When a spraying drone's tank is filled from a can or hose, lumps and straw must stay out. This frame holds a cup of 0.5 mm mesh in the filler neck, whose bore is 94 mm; at its mouth is a recess 98 mm across and 1.5 deep. The cap's gasket seals on the neck's own rim outside that recess, so nothing may stand proud. There is room for 85 mm of depth below the mouth. Air from the tank has to escape past the cup while liquid pours in. Pesticides and fertiliser wet it daily, and the user lifts it out by hand to rinse it. We need 500 a year.

It hangs by a rim 97.4 mm across and 1.5 thick, which fills the recess flush and leaves the gasket to the neck.

Below it, an open frame surrounds the mesh: an 8 mm band at the top, six legs that widen from 4 mm at the foot to 6.2 mm at the band, and a ring and hub at the foot. The room for the mesh narrows from 81 to 66 mm over 71.5 mm of depth. That slope of 6° lets the moulding's core out, and the cup still fits the 94 mm neck with space around it.

Air uses that space. Eight curved slots, 2 mm wide, pierce the rim between cup and neck, about 470 mm² in all, so the tank vents while the cup is full. Left open, they would let liquid that lands on the rim, or brims over from the cup, run through unstrained, with straw and lumps up to 2 mm thick where the mesh stops 0.5 mm. So a flat ring of the same mesh, 84 mm inside and 92.5 mm outside, is welded under the rim across the slots; the mesh cup's designer is asked to supply one with each cup. The slots are narrow enough to leave it 1.1 mm to weld on along both edges. It clears the neck's bore by 0.75 mm, of which the rim's play in the recess can take 0.3 mm, and the rim still lies flush. Over a third of such mesh is open, which leaves the air at least 155 mm²: filling at 30 litres a minute drives it through at about 3.2 m/s. A film of water across a wet opening bursts at under 60 mm of water's pressure, which the 70 mm deep cup builds up before it brims.

PP resists the chemicals, and a polypropylene mesh can be welded straight to it. The frame is moulded from a sprue under the hub, and the cavity shuts on the core to form the windows.

CAD program (CadQuery, mm):

```python
"""Strainer. Hangs in the filler by its rim, which lies on z = 0."""

import math
import cadquery as cq

STRAINER_WALL, STRAINER_H, STRAINER_SEAT = 1.5, 70, 98  # its rim is sunk in the neck, so that the gasket seals on the neck itself
STRAINER_MOUTH, STRAINER_FOOT, STRAINER_BAND, STRAINER_RIBS = 81, 66, 8, 6  # an open frame round a cup of mesh
STRAINER_VENTS = (8, 44.1, 2, 36)  # slots in the rim, between cup and neck, let the tank's air out while it fills; a ring of mesh, 84 to 92.5 across, is welded under them: count, radius, width, angle


def half_section(*points):
    """The outline (radius, z) of a round piece."""
    return cq.Workplane("XZ").polyline(points).close()


def boss(d, root, tip, draft=1.0):
    """A round boss or core pin on the z axis: d across at its tip, and wider toward its root."""
    grow = abs(tip - root) * math.tan(math.radians(draft))
    section = half_section((0, root), (d / 2 + grow, root), (d / 2, tip), (0, tip))
    return section.revolve(360, (0, 0, 0), (0, 1, 0))


def rib(length, thick, root, tip, draft=1.0):
    """A rib along x, of the given thickness at its tip."""
    grow = 2 * abs(tip - root) * math.tan(math.radians(draft))
    return (
        cq.Workplane("XY", origin=(0, 0, tip))
        .rect(length, thick)
        .workplane(offset=root - tip)
        .rect(length + grow, thick + grow)
        .loft()
    )


def strainer_form(grow=0.0):
    """The room inside the strainer's frame, grown all round."""
    floor = -STRAINER_H - grow
    section = half_section((0, floor), (STRAINER_FOOT / 2 + grow, floor), (STRAINER_MOUTH / 2 + grow, STRAINER_WALL), (0, STRAINER_WALL))
    return section.revolve(360, (0, 0, 0), (0, 1, 0))


def arc_slot(r, width, angle, height):
    """A round-ended slot along an arc about the z axis, from the x axis on."""

    def at(radius, degrees, along=0.0):
        a = math.radians(degrees)
        return (radius * math.cos(a) - along * math.sin(a), radius * math.sin(a) + along * math.cos(a))

    inner, outer = r - width / 2, r + width / 2
    return (
        cq.Workplane("XY")
        .moveTo(*at(inner, 0))
        .threePointArc(at(inner, angle / 2), at(inner, angle))
        .threePointArc(at(r, angle, width / 2), at(outer, angle))
        .threePointArc(at(outer, angle / 2), at(outer, 0))
        .threePointArc(at(r, 0, -width / 2), at(inner, 0))
        .close()
        .extrude(height)
    )


count, r, width, angle = STRAINER_VENTS
bottom = -STRAINER_H - STRAINER_WALL

frame = (
    cq.Workplane("XY", origin=(0, 0, -STRAINER_BAND))
    .circle(STRAINER_SEAT / 2)
    .extrude(STRAINER_BAND + STRAINER_WALL)
    .union(boss(14, -STRAINER_H + 1, bottom))
)
web = rib(STRAINER_SEAT, 4, 0, bottom)
for i in range(STRAINER_RIBS // 2):
    frame = frame.union(web.rotate((0, 0, 0), (0, 0, 1), i * 360 / STRAINER_RIBS))
foot = (
    cq.Workplane("XY", origin=(0, 0, bottom))
    .circle((STRAINER_FOOT - 1) / 2)
    .circle((STRAINER_FOOT - 7) / 2)
    .extrude(STRAINER_WALL)
)
frame = frame.union(foot).intersect(strainer_form(STRAINER_WALL))

rim = cq.Workplane("XY").circle(STRAINER_SEAT / 2 - 0.3).extrude(STRAINER_WALL)
vent = arc_slot(r, width, angle, STRAINER_WALL)
for i in range(count):
    rim = rim.cut(vent.rotate((0, 0, 0), (0, 0, 1), i * 360 / count))

result = frame.union(rim).cut(strainer_form())
```
